One pattern of leg serves both sides of a compass: 100,000 a year, at low cost. Each swings 0 to 18.1° from the centre plane. Datum: pivot axis, x outward, z up, mm.

- Pivot: Ø4 waist, 6.07 long between Ø6.2 flanges. The leg is pressed onto it, without play.
- Spring tongue: 3.5 x 0.76, upper end edge at (3.47, 1.70), rising outward at 2 to 20°, pushing with 49 N.
- Spindle nut: Ø3.7 ball centred at (5.4, -26.6), flats 2.6 apart, Ø3.5 rim bearing 3.75 inward. It rocks but mustn't turn.
- Wheel: Ø12.5 x 1.8, on the centre plane at nut height.
- Needle: Ø0.9 x 20, point at (0.4, -78), leaning 4.5° outward going up; resettable by 2.
- Clamp bolt at z = -65: M2, head Ø2.6 with flats 2.1 apart, ending 1.1 outward of the needle's axis.

Tools open along one line.

With this many seats and 100,000 a year, I choose a zinc die casting. Every opening faces the inner or outer side, so a two-part die forms them, mostly with 1.5° of draft. The sides are ground to 6 mm, 0.07 less than the flange gap, and the leg is plated.

The bar runs from x = 1.15 to 4.7. A 90° vee seats on the waist. The top tapers inside, as square tops would meet at 9.7°. The tongue's pocket has a square ledge and a roof rising at 23°, which clears its tilt.

A 2.7 mm slot keys the nut's flats. Its ledges are curved at 3.7 mm radius about the ball's centre, so the rim keeps its 0.05 mm of play as it rocks. The bolt's hole has a step 0.4 mm beyond the head, which retains the bolt without taking the clamping force. The needle's groove ends 22 mm from the point and leaves the 2 mm of adjustment.

The part in FreeCAD (millimetres):

```python
"""Leg."""

import FreeCAD as App
import Part
from FreeCAD import Vector
from math import cos, radians, sin, sqrt, tan

THREAD = 2
SPREAD = 5.4  # degrees of each leg from the middle
INNER, OUTER, EDGE = 1.15, 4.7, 0.5
THICK = 6  # front to back: the cheeks beside the spindle slot bear a pinch on the open legs
PARTING = INNER + EDGE
TOP, TOP_INNER, TAPER_Z = 6.7, 2.3, 2.6
RELIEF_Z = (-34, -32.5, -21.5, -18)
HEEL_Z, FACET_Z, TOE_Z, TOE_W = -68.6, -70.8, -72.2, 2
NUT_AT, CLAMP_Z = (OUTER + 0.7, -26.6), -65
SLOT_L, SLOT_DROP = 5.2, 0.3
SLOT_W, SLOT_FLARE, DRAFT = 2.7, 10, 1.5  # the slot's upper end flares inward
SEAT_PLAY = 0.03  # the nut's seat is this much larger in radius than its ball
RECESS_W, RECESS_Z, RECESS_FLOOR = 3.7, (-2.1, 3.3), 2.6  # room for the nut's rim as it rocks
LEDGE_R = 3.7  # the ledges on which the rim rides are curved about the centre of the nut's ball, and leave the cheeks their depth
BOLT_PLAY, TAKE_UP = 0.2, 0.4  # the clamp bolt's hole has the shape of its head, and so far behind it a step that keeps it in
GROOVE_W, GROOVE_L, GROOVE_DEPTH = 1.1, 22, 3.2
NEEDLE_D = 0.9
TIP, LEAN = (0.4, -78), 4.5
FLANGE_D = 6.2
WAIST_D = 4
VEE, VEE_FLOOR = WAIST_D / sqrt(2), WAIST_D / 2 + 0.15  # the spring presses a greased 90 degree vee in each leg onto the waist
SPOOL_SEAT = [(0, -VEE), (VEE_FLOOR, VEE_FLOOR - VEE), (VEE_FLOOR, VEE - VEE_FLOOR), (0, VEE)]
CRADLE_X = 0.4  # the vee's lower flank runs on under the waist, so the spool stays in if a leg is forced off it
BOW_D = 16.4
BOW_T = 0.76
BOW_Z = 8.2
BOW_R = BOW_D / 2 - BOW_T
CURL = 240
HOOK, HOOK_R = 40, 3.1  # each end turns in by so many degrees more, to meet its pocket nearly square
FLAT, TAIL = 0.8, 1.2  # straight before and after that bend
TONGUE_W = 3.5
POCKET_W, POCKET_H, POCKET_ROOF = TONGUE_W + 0.1, BOW_T + 0.05, 23  # it has a square ledge, and a roof that rises so many degrees
COLLAR_D = 3.7
NOSE_D = 3.1
BALL_L = sqrt(COLLAR_D**2 - NOSE_D**2) / 2
HEAD_FLATS = 2.1
HEAD_D = 2.6
HEAD_IN = 1.1

X_AXIS, Y_AXIS = Vector(1, 0, 0), Vector(0, 1, 0)


def swung(point, angle):
    """A point (x, z), turned about the origin as the right leg turns when it opens."""
    x, z = point
    a = radians(angle)
    return x * cos(a) - z * sin(a), x * sin(a) + z * cos(a)


def placed(x, z, angle=0):
    """A placement at (x, z), turned about the Y axis."""
    return App.Placement(Vector(x, 0, z), App.Rotation(Y_AXIS, angle))


def prism(points, depth):
    """A profile of points (x, z), extruded so far to the front and to the back."""
    corners = [Vector(x, -depth, z) for x, z in points]
    return Part.Face(Part.makePolygon(corners + corners[:1])).extrude(Vector(0, 2 * depth, 0))


def slot_wire(x, z, length, width):
    """An upright slot outline, centred at (x, 0, z) and square to the X axis."""
    r, end = width / 2, length / 2
    a, b = Vector(x, -r, z - end + r), Vector(x, -r, z + end - r)
    c, d = Vector(x, r, z + end - r), Vector(x, r, z - end + r)
    return Part.Wire([
        Part.LineSegment(a, b).toShape(),
        Part.Arc(b, Vector(x, 0, z + end), c).toShape(),
        Part.LineSegment(c, d).toShape(),
        Part.Arc(d, Vector(x, 0, z - end), a).toShape(),
    ])


EYE_X = TIP[0] + (CLAMP_Z - TIP[1]) * tan(radians(LEAN))
NEEDLE_AT = placed(TIP[0], TIP[1], LEAN)
RING_END = placed(0, 0, CURL / 2) * placed(0, BOW_R)
BOW_END = RING_END * placed(FLAT, -HOOK_R, HOOK) * placed(TAIL, HOOK_R)
TONGUE_X, TONGUE_Z = BOW_END.Base.x, BOW_Z + BOW_END.Base.z
POCKET_AT = swung((TONGUE_X, TONGUE_Z), -SPREAD)


def leg_cores():
    """The openings that the die's core forms from the leg's inner face."""
    # recess for the nut's rim, and its ledges
    length, draft = RECESS_Z[1] - RECESS_Z[0], RECESS_FLOOR * tan(radians(DRAFT))
    z = NUT_AT[1] + sum(RECESS_Z) / 2
    recess = Part.makeLoft([
        slot_wire(0, z, length + 2 * draft, RECESS_W + 2 * draft),
        slot_wire(RECESS_FLOOR, z, length, RECESS_W),
    ], True)
    ledges = Part.makeCylinder(LEDGE_R, THICK, Vector(NUT_AT[0], -THICK / 2, NUT_AT[1]), Y_AXIS)

    # spindle slot
    draft, flare = [OUTER * tan(radians(a)) for a in (DRAFT, SLOT_FLARE)]
    z = NUT_AT[1] - SLOT_DROP
    slot = Part.makeLoft([
        slot_wire(0, z + (flare - draft) / 2, SLOT_L + flare + draft, SLOT_W + 2 * draft),
        slot_wire(OUTER, z, SLOT_L, SLOT_W),
    ], True)

    # hole for the clamp bolt's shank
    clamp_at = Vector(0, 0, CLAMP_Z)
    r = (THREAD + BOLT_PLAY) / 2
    shank = Part.makeCone(r + draft, r, OUTER, clamp_at, X_AXIS)

    # pocket that keys its head
    step = EYE_X + HEAD_IN + TAKE_UP
    draft = step * tan(radians(DRAFT))
    r, flat = (HEAD_D + BOLT_PLAY) / 2, (HEAD_FLATS + BOLT_PLAY) / 2
    flats = prism([(0, -flat - draft), (step, -flat), (step, flat), (0, flat + draft)], THICK / 2)
    head = Part.makeCone(r + draft, r, step, clamp_at, X_AXIS).common(flats.translated(clamp_at))

    # needle groove
    r = GROOVE_W / 2
    mouth = r + GROOVE_DEPTH * tan(radians(DRAFT))
    start, end = Vector(0, -r, 0), Vector(0, r, 0)
    outline = Part.Wire([
        Part.Arc(start, Vector(r, 0, 0), end).toShape(),
        *Part.makePolygon([end, Vector(-GROOVE_DEPTH, mouth, 0), Vector(-GROOVE_DEPTH, -mouth, 0), start]).Edges,
    ])
    groove = Part.Face(outline).extrude(Vector(0, 0, GROOVE_L))
    groove.Placement = NEEDLE_AT * placed((NEEDLE_D - GROOVE_W) / 2, 0)
    return recess.cut(ledges).fuse(slot).fuse(shank).fuse(head).fuse(groove)


def nut_seat():
    """The hollow in the leg's outer face, in which the nut's ball bears."""
    r = COLLAR_D / 2 + SEAT_PLAY
    x = NUT_AT[0] + sqrt(r**2 - NOSE_D**2 / 4) - BALL_L
    return Part.makeSphere(r, Vector(x, 0, NUT_AT[1]))


half = THICK / 2
leg = Part.makeBox(OUTER - INNER, THICK, TOP - TOE_Z, Vector(INNER, -half, TOE_Z))
leg = leg.makeChamfer(EDGE, [e for e in leg.Edges if abs(e.Curve.Direction.z) > 0.5])

# cradle under the spool
cradle = prism([(CRADLE_X, 0), (CRADLE_X, -VEE), (INNER, -FLANGE_D / 2), (INNER, 0)], half - EDGE)
leg = leg.fuse(cradle)

# tapered top, wheel relief, slanted foot and spool seat
for profile in (
    [(INNER, TAPER_Z), (TOP_INNER, TOP), (INNER, TOP)],
    list(zip((INNER, PARTING, PARTING, INNER), RELIEF_Z)),
    [(OUTER, HEEL_Z), (PARTING, TOE_Z), (OUTER, TOE_Z)],
    SPOOL_SEAT,
):
    leg = leg.cut(prism(profile, THICK))

for s in (1, -1):  # facets on both sides of the foot
    root = Vector(PARTING, s * half, FACET_Z)
    heel = Vector(OUTER, s * half, HEEL_Z) - root
    toe = Vector(PARTING, s * TOE_W / 2, TOE_Z) - root
    leg = leg.cut(Part.makeCylinder(2 * THICK, 2 * THICK, root, heel.cross(toe) * s))

# pocket for the spring's tongue
ledge, roof = [OUTER * tan(radians(a)) for a in (DRAFT, POCKET_ROOF)]
pocket = prism([(0, 0), (0, -POCKET_H), (OUTER, -POCKET_H - ledge), (OUTER, roof)], POCKET_W / 2)
pocket = pocket.translated(Vector(POCKET_AT[0], 0, POCKET_AT[1]))
leg = leg.cut(pocket).cut(leg_cores()).cut(nut_seat())

result = leg.removeSplitter()
Part.show(result)
```
